An air duct holds two heat sinks with a cold plate between them. Both its top and its bottom are open, and fans would draw air in there and bypass the fins. Design the closure: one shape for both ends, 4,000 a year.

Datum: the duct's axis, x towards the air inlet, y across. The duct's end wall has its inner face at x −77, and the inlet panel is at x 60. The side walls' outer faces are at y ±66.5. The sinks' bases, x ±60 and y ±10 to ±17.5, end flush with the walls.

The cold plate, 50 × 12 mm, sticks out through the middle and is already in place; foam fills the space beside it between the sinks, out to x ±45. Sensors sit on the bases' top ends only, at x −58.5 to −38, y ±13.75, up to 8 wide. A cable grommet with a 9 mm neck is wanted at x −53, y 0. Suction is about 200 Pa, and the air reaches 60 °C.

It only has to stop air, so a film will do: 0.5 mm PET, die-cut and stuck to the end of one sink. Between a sink's base and the side wall it spans 47.5 mm. At 200 Pa it sags about 0.4 mm, and the suction pulls it onto the walls' edges.

The film is 136.5 × 133 mm: from the end wall to 0.5 mm short of the inlet panel, and out to the side walls' outer faces.

The cold plate is already in place, so a closed hole could not pass its fittings. A 13 mm slot, open towards the inlet, lets the film slide on from the side. What stays open beside the plate lies over the space between the sinks, which foam closes off from the duct.

Two windows of 23 × 9 mm clear the sensors, and a 9 mm hole takes the grommet. The windows reach 0.75 mm past the bases on either side, and at the bottom no sensor fills them. These slits let in about 0.6 l/s at 200 Pa, little beside the tens of litres a second that cool the fins. The outline is the same on both sides of the x axis, so one die serves both ends.

The model, in build123d:

```python
"""Baffle. Closes the duct above or below, so that the fans draw through the fins."""

from build123d import *

CUT, BOTH = Mode.SUBTRACT, (-1, 1)
T = 1.5
PLENUM = 17
MODULE_T = 4
SINK_L = 120
SINK_T = 7.5
FIN_H = 47
FIN_L = SINK_L
PLATE_W = 50
PLATE_T = 12
SENSOR_X = -42
LEAD_X = -53
BAFFLE_T = 0.5
SINK_END = -SINK_L / 2
WEB_X = SINK_END - PLENUM
SINK_FACE = PLATE_T / 2 + MODULE_T
SHROUD_HALF = SINK_FACE + SINK_T + FIN_H + 0.5
SHROUD_L = PLENUM + FIN_L - 0.5
GROMMET_HOLE = 9

with BuildPart() as part:
    with BuildSketch() as film:
        with Locations((WEB_X + SHROUD_L / 2, 0)):
            Rectangle(SHROUD_L, 2 * (SHROUD_HALF + T))
        with Locations(((SINK_L - PLATE_W - 1) / 2, 0)):  # for the cold plate
            Rectangle(SINK_L, PLATE_T + 1, mode=CUT)
        fillet(film.vertices(), 1)
        with Locations((LEAD_X, 0)):  # for the cable grommet
            Circle(GROMMET_HOLE / 2, mode=CUT)
        with Locations(*[(SENSOR_X - 6, s * (SINK_FACE + SINK_T / 2)) for s in BOTH]):  # for the sensors
            RectangleRounded(23, 9, 1, mode=CUT)
    extrude(amount=BAFFLE_T)

result = part.part
```
